- The hidden backbone of a pen's grip, joining nose, grip tube and barrel. A narrow part of it shows as a bright band.
- Datum: the grip tube's front end, x = 0.
- Nose: female thread M9 × 0.75 from x = −4.5 to 1.5. It clamps the tube against this part with about 250 N.
- Grip tube: 33 mm long, 12.5 mm outside, 11.7 mm bore.
- Soft rings inside the tube: bore 10.3 mm, from x = 2.9 to 28.0. Their dots begin at x = 4.1 and need firm backing. This part is pushed through them from the rear.
- Barrel: 12.5 mm outside, 11.5 mm bore, front end at x = 34.5. Another sleeve in it starts at x = 44.1.
- A refill up to 6.0 mm across slides 4 mm through the middle.
- The whole pen may weigh 45 g, so keep it light.
- 100,000 a year.

This is the bulkiest piece in the grip, about 2.1 cm³: 18 g in brass but 2 g in ABS. I mould it in ABS and chrome it for the visible band. Thread and rear spigot are stopped off, so that plating doesn't upset the thread or the bond.

The front is a 9 mm thread, chased after moulding so that no parting line crosses it. Its root leaves almost 0.9 mm of wall, and 250 N there is about 13 MPa. A cone leads into the 10.25 mm cylinder and opens the rings as it passes. A step of 11.55 mm centres the tube, and a 1.5 mm flange, flush at 12.5 mm, takes the clamp. The round on its front edge is only 0.1 mm, so the flat reaches 12.3 mm and the clamp presses with about 22 MPa, where ABS yields at about 45 MPa. A 0.3 mm round would leave a flat only up to 11.9 mm: just 0.1 mm of the tube's 0.4 mm wall would bear, and 250 N on 3.7 mm² is 67 MPa.

The rear spigot is 11.4 mm across and 9.6 mm long, with 0.1 mm for epoxy. The bore is 6.2 mm at the front and opens with draft; under the tube's seat and the flange it widens to about 9 mm, which keeps the spigot's wall near 1.1 mm.

The part in FreeCAD (millimetres):

```python
"""Grip core. Backs the dot rings and joins nose and lower barrel; its flange is the narrow band behind the grip.
Here x = 0 is the core's own front end, 3 mm ahead of the grip tube's."""

import FreeCAD as App
import Part
from FreeCAD import Vector
from math import radians, tan

BODY_D = 12.5
NOSE_L = 22
SHELL_L = 33
BAND_L = 1.5
SHELL_X = NOSE_L
BAND_X = SHELL_X + SHELL_L
LOWER_X = BAND_X + BAND_L
BOND = 0.1
RUN = 0.05
SLIP = 0.15
LEAD_L, LEAD = 0.5, 0.3  # lead-in of a spigot
THREAD_D = 9
PITCH = 0.75
THREAD_ROOT = THREAD_D - 1.4 * PITCH
DRAFT = 0.6
BAND_ROUND = 0.1  # small, so that the grip tube's thin wall has a flat to bear on
SHELL_T = 0.4
RING_T = 0.7
SHELL_BORE = BODY_D - 2 * SHELL_T
RING_BORE = SHELL_BORE - 2 * RING_T
CORE_X, CORE_THREAD_L, CORE_CONE_L, CORE_STEP_L = 19, 5, 1.2, 4.5
SEAT_D, SEAT_L, HOLLOW_D = 11.5, 9.6, 9.2  # bore of the lower barrel, length bonded at each end, and hollow of the two spigots in it
REFILL_BORE = 6.2
GUIDE_X = LOWER_X + SEAT_L


def draft(length, angle=DRAFT):
    """What a moulded diameter changes by over a length."""
    return 2 * length * tan(radians(angle))


CORE_BAND, CORE_SEAT, CORE_L = BAND_X - CORE_X, LOWER_X - CORE_X, GUIDE_X - CORE_X
CORE_STEP = CORE_BAND - CORE_STEP_L
CORE_OUTSIDE = [(0, THREAD_ROOT), ((THREAD_D - THREAD_ROOT) / 2, THREAD_D), (CORE_THREAD_L + PITCH, THREAD_D),
                (CORE_THREAD_L + PITCH + CORE_CONE_L, RING_BORE - RUN), (CORE_STEP, RING_BORE - RUN),
                (CORE_STEP + CORE_CONE_L, SHELL_BORE - SLIP), (CORE_BAND, SHELL_BORE - SLIP), (CORE_BAND, BODY_D), (CORE_SEAT, BODY_D),
                (CORE_SEAT, SEAT_D - BOND), (CORE_L - LEAD_L, SEAT_D - BOND), (CORE_L, SEAT_D - BOND - LEAD)]
CORE_INSIDE = [(0, REFILL_BORE), (CORE_STEP, REFILL_BORE + draft(CORE_STEP)), (CORE_SEAT, HOLLOW_D - draft(SEAT_L)), (CORE_L, HOLLOW_D)]


def radii(rows):
    return [Vector(x, d / 2, 0) for x, d in rows]


points = radii(CORE_OUTSIDE + CORE_INSIDE[::-1])
profile = Part.Face(Part.makePolygon(points + points[:1]))
core = profile.revolve(Vector(0, 0, 0), Vector(1, 0, 0), 360)

band_edges = [e for e in core.Edges
              if isinstance(e.Curve, Part.Circle)
              and abs(e.Curve.Radius - BODY_D / 2) < 1e-4
              and abs(e.Curve.Center.x - CORE_BAND) < 1e-4]
core = core.makeFillet(BAND_ROUND, band_edges)

result = core
Part.show(result)
```
